We need 20,000 a year of the stationary half of a pump's shaft seal. It sits in a sheet-metal pocket, whose inner floor is the datum.
- Pocket: 28 mm bore, 2 mm corner radius at the floor. The floor is 1.5 mm thick, with a 20 mm hole that has two flats 18 mm apart.
- Running face: 6.5 mm in front of the datum. A turning nose, 19 mm outside and 14.4 mm inside, presses on it at up to 4,000 rpm.
- Friction of about 240 N x 0.1 x 8.5 mm = 0.2 N m must not turn the seat.
- A 23.5 x 2.5 mm O-ring seals it in the pocket.
- A 14 mm shaft passes through without touching.
- Clean cold water in front, 16 bar working and 24 bar at proof; air behind.
- A rubber disc turns 3 mm behind the datum.
- It must push in and pull out from the front.

Silicon carbide, pressed and fired, gives a hard face that can be lapped flat and runs on a film of water.

The head is 27.6 mm across and 2.5 mm thick. It centres the seat with 0.2 mm of play all round and is wider than the nose that runs on it. Behind it a 24 mm land carries the O-ring: 2.5 mm of cord in a 2 mm gap, 20% squeeze. The land is no wider because the pocket's corner bend starts at 24 mm, and the shoulder has to stand on flat metal. A sharp rim would have no margin there: the 0.2 mm of play would let it ride onto the bend, and the O-ring would be stretched over that same edge. So the rim has a 0.3 mm x 45° chamfer. It keeps the shoulder to 23.4 mm, which stays 0.1 mm inside the bend when the play is taken up, and it leads the 23.5 mm O-ring onto the land.

At proof the water pushes with at most 2.4 x π/4 x (28² - 14²) = 1,110 N. On the 128 mm² of shoulder that the chamfer leaves on the floor, this is 8.7 MPa, little for a ceramic in compression.

A tail 19.6 mm across, with flats 17.6 mm apart, enters the hole and stops rotation. It ends flush with the back of the floor, 1.5 mm short of the turning disc. The 15 mm bore clears the shaft by 0.5 mm.

CAD program (build123d, mm):

```python
"""Seal seat. The running face is at z = 0 and z points backward: the pocket's inner floor, the datum, is at z = 6.5."""

from build123d import *

FLOOR_X = 118
COVER_T = 1.5
POCKET_D = 28
POCKET_L = 10
SEAL_D = 14
SEAL_X = 120
SEAT_HOLE = 20
SEAT_FLATS = 18
UP = (Align.CENTER, Align.CENTER, Align.MIN)
KEEP = Mode.INTERSECT


def flatted(d, flats):
    with BuildSketch() as sketch:
        Circle(d / 2)
        Rectangle(flats, 2 * d, mode=KEEP)
    return sketch.sketch


r, back = POCKET_D / 2, FLOOR_X - COVER_T + POCKET_L - SEAL_X
with BuildPart() as part:
    Cylinder(r - 0.2, 2.5, align=UP)
    Cylinder(r - 2, back, align=UP)  # O-ring land
    chamfer(part.edges().sort_by(Axis.Z)[-1], 0.3)  # keeps the shoulder off the pocket's bend, and leads the O-ring on
    extrude(flatted(SEAT_HOLE - 0.4, SEAT_FLATS - 0.4), back + COVER_T)
    Hole(SEAL_D / 2 + 0.5)

result = part.part
```
